Under the plate holder of a microplate washer, something must catch spilled buffer, up to 40 ml at once, and lead it to a drain elbow with an M8 thread. None may reach the drive below.

Measure x from the bay's middle, y back from the case's front, z from the tops of four M3 posts at x ±50, y 40 and 225. Drops fall through holes in the plate slide, at x 40 to 60 on both sides and y 20 to 220, and behind y 119 liquid also runs down side walls at x -85 and 99, which reach down to z -45.

A drive block 14 mm wide and 30 mm long passes through at x 0, its centre travelling from y 119 to 210. A 22 mm round nut on its back is centred at z -17.5. The drive screw's top is at z -13.5, behind y 109.

Above are a deck at z 3, open within x ±58 from y 18 back, and the plate slide at z 8. An 8 mm post stands at x -74, y 55; a frame at y 256 and, from x 51 to 93, a pump's motor at y 250. Ethanol is used for cleaning. 1,000 a year.

The tray has to be sloped, slotted and tight in one piece, which suits a moulding; polypropylene stands buffer and ethanol. Walls are 2 mm with 2° of draft.

The floor falls 1.5° to the front and 0.75° to the middle, so liquid runs to the outlet at y 22, clear of the drive. Its boss is tapped M8 for the elbow. Even with the drain blocked, about 34,000 mm² x 8 mm mean depth holds a quarter of a litre.

The drive block gets a slot of 18 x 133 mm: 2 mm free at each side and 6 mm at each end of travel. The drops fall 29 mm or more to either side of its collar. The collar rises 2.5 mm above the tray's rim, so an overfull tray spills over its outside and not through the slot. A rear rim no higher than the rest would also let it spill at y 246, onto the drive screw, which runs on to the frame. So the whole rear rim, with both its corners, rises by 2.5 mm too, to z 4.5, which is still below the slide.

In front the tray is 132 mm wide and clears the post; behind, it widens to 0.5 mm from both side walls. By itself it doesn't catch what runs down them: the walls go on down past the rim, and the liquid follows them through the gap. So the walls' designer is asked to give each wall a drip strip, bedded in silicone from y 119 to the wall's rear edge at y 169, that slopes from z 6 at the wall to z 3 at 8 mm out, and so drips 5.5 mm inside the rim. The side rims stay at z 2, to pass under the strips. The fixing screws sit on domes as high as the rim, above the liquid.

CAD program (build123d, mm):

```python
"""Drip tray. x and y are the brief's; z is measured from the bench, so the posts' tops are at z 60."""

from functools import cache
from math import radians, tan
from build123d import *

FOOT_H = 12
BASE_T = 3
RIM = FOOT_H + BASE_T
DRAFT = 2
BAY_X = -86
BAY_LEFT = -170
BAY_RIGHT = 12
TRAVEL = 91  # of the drive block
DRIVE_Y = 119
NUT_BLOCK_L = 30
LINER_LEFT = BAY_LEFT - 1
LINER_RIGHT = BAY_RIGHT + 1
TRAY_T, TRAY_W, TRAY_FRONT, TRAY_REAR, TRAY_SLOT, TRAY_PILLAR = 2, 132, 12, 246, 18, 45
TRAY_TOP, TRAY_LOW, TRAY_FALL = RIM + TRAY_PILLAR + TRAY_T, 48, 1.5  # its floor falls toward the middle of the front
OUTLET_Y = 22
OUTLET_Z = 42
OUTLET_THREAD = 8
TRAY_PILLARS = [(x, y) for x in (-50, 50) for y in (40, 225)]
TRAY_SIDES = (LINER_LEFT - BAY_X + 0.5, LINER_RIGHT - BAY_X - 0.5)  # the side walls' drip strips reach over these rims
TAP_DRILL, TAP_RUN = {2: 1.6, 3: 2.5, 4: 3.3, 5: 4.2, 8: 6.8}, 1.5


def rise(run, angle):
    return run * tan(radians(angle))


def outline(*corners):
    """A face through corners (u, v) or (u, v, radius)."""
    with BuildSketch() as face:
        Polygon(*[c[:2] for c in corners], align=None)
        for u, v, *radius in corners:
            if radius:
                fillet(face.vertices().sort_by_distance((u, v, 0))[0], radius[0])
    return face.sketch


def facing(point, way):
    """The place at a point whose z axis points that way."""
    return Plane(point, z_dir=way).location


def bore(holes):
    """Cuts holes (place, diameter, depth, tapped); a tapped one has its drill run on below the thread."""
    for place, d, depth, tapped in holes:
        with Locations(place):
            Cylinder(d / 2, depth, align=DOWN, mode=Mode.SUBTRACT)
            if tapped:
                Cylinder(TAP_DRILL[d] / 2, depth + TAP_RUN, align=DOWN, mode=Mode.SUBTRACT)


Z = Vector(0, 0, 1)
UP = (Align.CENTER, Align.CENTER, Align.MIN)
DOWN = (Align.CENTER, Align.CENTER, Align.MAX)


def tray_slot(t):
    """The slot in which the nut block runs, t wider all round."""
    return Pos(0, DRIVE_Y + TRAVEL / 2) * RectangleRounded(TRAY_SLOT + 2 * t, TRAVEL + NUT_BLOCK_L + 12 + 2 * t, 2 + t, mode=Mode.PRIVATE)


@cache
def tray_hull(t):
    """The closed form of the drip tray (t = 0), or the room in it. Behind the deck it spans the whole bay."""
    (left, right), half = TRAY_SIDES, TRAY_W / 2
    with BuildPart() as hull:
        with BuildSketch(Plane.XY.offset(TRAY_TOP)):
            add(outline(*[(x, y, 8) for x, y in ((-half, TRAY_FRONT), (half, TRAY_FRONT), (half, 70), (right, 100), (right, TRAY_REAR), (left, TRAY_REAR), (left, 100), (-half, 82))]))
            if t:
                offset(amount=-t)
        extrude(amount=-20, taper=DRAFT)
        for s in (-1, 1):
            split(bisect_by=Plane((0, TRAY_FRONT, TRAY_LOW + t), z_dir=(s * rise(1, TRAY_FALL / 2), -rise(1, TRAY_FALL), 1)))
        with BuildSketch(Plane.XY.offset(TRAY_TOP)):
            add(tray_slot(t))
        extrude(amount=-20, taper=-DRAFT, mode=Mode.SUBTRACT)
        with Locations(*[(x, y, TRAY_TOP - TRAY_T + t) for x, y in TRAY_PILLARS]):  # the screws sit on domes, above the liquid
            Cone(5 + t, 4 + t, 20, align=DOWN, mode=Mode.SUBTRACT)
    return hull.part


def rear_rim():
    """Plan of the rear rim, with both its corners."""
    (left, right), rear, t = TRAY_SIDES, TRAY_REAR, TRAY_T
    return outline((right, rear - 10), (right, rear, 8), (left, rear, 8), (left, rear - 10),
                   (left + t, rear - 10), (left + t, rear - t, 8 - t), (right - t, rear - t, 8 - t), (right - t, rear - 10))


def tray_moulding():
    with BuildPart() as tray:
        add(tray_hull(0))
        with Locations((0, OUTLET_Y, OUTLET_Z)):
            Cone(7, 7.2, 8, align=UP)
            Cone(3.3, 3.2, 10, align=UP, mode=Mode.SUBTRACT)
        add(tray_hull(TRAY_T), mode=Mode.SUBTRACT)
        with BuildSketch(Plane.XY.offset(TRAY_TOP)):  # the slot's collar and the rear rim stand higher than the other rims, to keep a spill off the drive
            add(tray_slot(TRAY_T))
            add(tray_slot(0), mode=Mode.SUBTRACT)
            add(rear_rim())
        extrude(amount=2.5)
        with Locations(*[(x, y, TRAY_TOP) for x, y in TRAY_PILLARS]):
            Hole(1.9)
    return tray.part


def tray_holes():
    return [(facing((0, OUTLET_Y, OUTLET_Z), -Z), OUTLET_THREAD, 12, True)]


moulding = tray_moulding()
holes = tray_holes()

with BuildPart() as piece:
    add(moulding)
    bore(holes)

result = piece.part
```
